A small robot's hull is closed by a screwed plastic cover, and the joint between them must keep water out to IP67. Design the seal.

- Groove in the hull's rim: 2.3 mm wide, 2.3 mm deep. The cover lies flat on the rim on both sides of it.
- Path, from the hull's centre: the groove's inner edge runs 0.9 mm outside a pocket of 114 (x) by 213 mm (y). The pocket is notched at 5.4 mm radius round ten M3 screws at x ±58.5, y -58, 0 and 58, and at x ±55.5, y ±105.5. All the pocket's corners have 5.5 mm radius.
- At the ends the screws are 111 mm apart, and the cover may bow up 0.15 mm between them.
- The cover is plastic, so the seal must press lightly.
- The cover is opened for service.
- 500 a year.

The groove fixes the path, so what I choose is the section. The seal must still press where the cover bows 0.15 mm, and a low, hard one would either leak there or lift the cover further. I make it tall and narrow: 3 mm high and 1.5 mm wide, in soft silicone.

Closed, it is squeezed 0.7 mm, or 23 %. In the middle of an end 0.55 mm remains, still 18 %. Rubber keeps its volume, so it needs room to spread: its 4.5 mm² goes into a groove of 5.3 mm², with 0.4 mm free on each side.

It is laser cut from 3 mm sheet as one closed ring. That leaves no glued joint to leak, follows the notches round the screws exactly, and needs no mould for 500 pieces.

The part in CadQuery (millimetres):

```python
"""Cover seal. Tall and soft, it presses with 0.5 N a mm: of its 0.7 of squeeze, 0.55 stay in the middle of each end, where there is no screw."""

import cadquery as cq

IN_X = 57
IN_Y = 106.5
POCKET_R = 5.5
SIDE_SCREW_X, SIDE_SCREW_YS, CORNER_SCREW, COLUMN_R = 58.5, (-58, 0, 58), (55.5, 105.5), 5.4
SIDE_SCREWS = [(s * SIDE_SCREW_X, y) for s in (-1, 1) for y in SIDE_SCREW_YS]
CORNER_SCREWS = [(s * CORNER_SCREW[0], e * CORNER_SCREW[1]) for s in (-1, 1) for e in (-1, 1)]
COVER_SCREWS = SIDE_SCREWS + CORNER_SCREWS
GROOVE_LAND = 0.9
GROOVE_W = 2.3
SEAL_W = 1.5
SEAL_H = 3


def hull_pocket(half_length, corner, columns):
    """Plan of the hull's pocket, which passes inside the screw columns."""
    plan = (
        cq.Sketch()
        .rect(2 * IN_X, 2 * half_length)
        .push(columns)
        .circle(COLUMN_R, mode="s")
        .reset()
        .clean()
        .vertices()
        .fillet(corner)
        .reset()
    )
    return plan.faces().val().outerWire()


def seal_band(start, width, height):
    """A band that runs round the pocket's rim, inside the screws."""
    rim = hull_pocket(IN_Y, POCKET_R, COVER_SCREWS)
    inner = cq.Workplane("XY").newObject([rim]).toPending().offset2D(start).extrude(height)
    outer = cq.Workplane("XY").newObject([rim]).toPending().offset2D(start + width).extrude(height)
    return outer.cut(inner)


seal = seal_band(GROOVE_LAND + (GROOVE_W - SEAL_W) / 2, SEAL_W, SEAL_H)

result = seal
```
